When a needle leaves a sealed vial, the septum tends to lift the vial with it. A sprung rod beside the needle prevents this; it also pushes the vial down into an oven first. Heights are from a fixed cross pin in the rod's guide.

- Guide: bore 5.4 mm, parallel to the vial's axis and 8 mm from it.
- Vial cap: 20 mm across, up to 250 °C. The rod presses on its rim.
- At rest the rod's tip is at -80 and its spring seat at +10.
- Spring: 5.1 mm outside, 9 to 25 N.
- Travel from rest: 58 mm upward, stopped at both ends by the pin. The head comes down 100 mm, and a seated vial's cap lies 46 mm below the resting tip, so in use the rod is pushed in by 54 mm.
- Pin: crosses the guide 2.65 mm off the rod's axis; nominally 2 mm thick, but it may stand up to 2.4 mm.
- 200 a year.

Stainless steel suits the hot cap and needs no coating that could wear off in the guide. Ground 5.3 mm bar already has the right surface, with 0.1 mm of play in the bore. It is cut to 90 mm, faced, and chamfered 0.3 mm at both ends. The plain top end carries the 5.1 mm spring.

One milled flat provides both stops. It is 1.4 mm deep, so its face lies 1.25 mm from the axis. A pin that stands 2.4 mm thick reaches to 1.45 mm and still clears it by 0.2 mm. The flat is 60 mm long: 58 mm of travel plus the pin's 2 mm; a pin that stands 2.4 mm thick takes 0.4 mm of that travel and leaves 57.6 mm. That is still 3.6 mm more than a seated vial takes up, but misses the 58 mm asked for: the flat must become 60.4 mm long, 0.2 mm more at each end. At rest its upper end hangs on the pin; pushed right in, its lower end meets it.

The pin also keeps the rod from turning. At 8 mm from the vial's axis, the chamfered tip presses on the cap from about 5.7 mm outward.

The part in CadQuery (millimetres):

```python
"""Stripper rod. Lands on the rim of the vial's cap and pushes the vial into the oven; then gives way while the needle goes in, and holds the vial down while it comes out.
The solid's z = 0 is the rod's tip; at rest the cross pin is at z = 80. STRIPPER_TIP, STRIPPER_TOP and CROSS_PIN_Z are heights above the machine's bench."""

import cadquery as cq

PLAY, GAP = 0.02, 0.3  # room at each end of the flat; this rod's chamfer
STRIPPER_D, STRIPPER_TIP = 5.3, 239
STRIPPER_TOP = 329
STRIPPER_TRAVEL = 58
STRIPPER_FLAT = 1.25
CROSS_PIN_D = 2
CROSS_PIN_Z = 319
FLAT_ENDS = [CROSS_PIN_Z + rise - STRIPPER_TIP for rise in (-STRIPPER_TRAVEL - CROSS_PIN_D / 2 - PLAY, CROSS_PIN_D / 2 + PLAY)]

rod = (
    cq.Workplane("XY")
    .circle(STRIPPER_D / 2)
    .extrude(STRIPPER_TOP - STRIPPER_TIP)
    .faces("<Z or >Z")
    .chamfer(GAP)
)

# the flat clears a cross pin up to 2.4 thick; its two ends are the stops
flat = (
    cq.Workplane("XY", origin=(-STRIPPER_D, 0, FLAT_ENDS[0]))
    .box(STRIPPER_D - STRIPPER_FLAT, STRIPPER_D, FLAT_ENDS[1] - FLAT_ENDS[0], centered=(False, True, False))
)

result = rod.cut(flat)
```
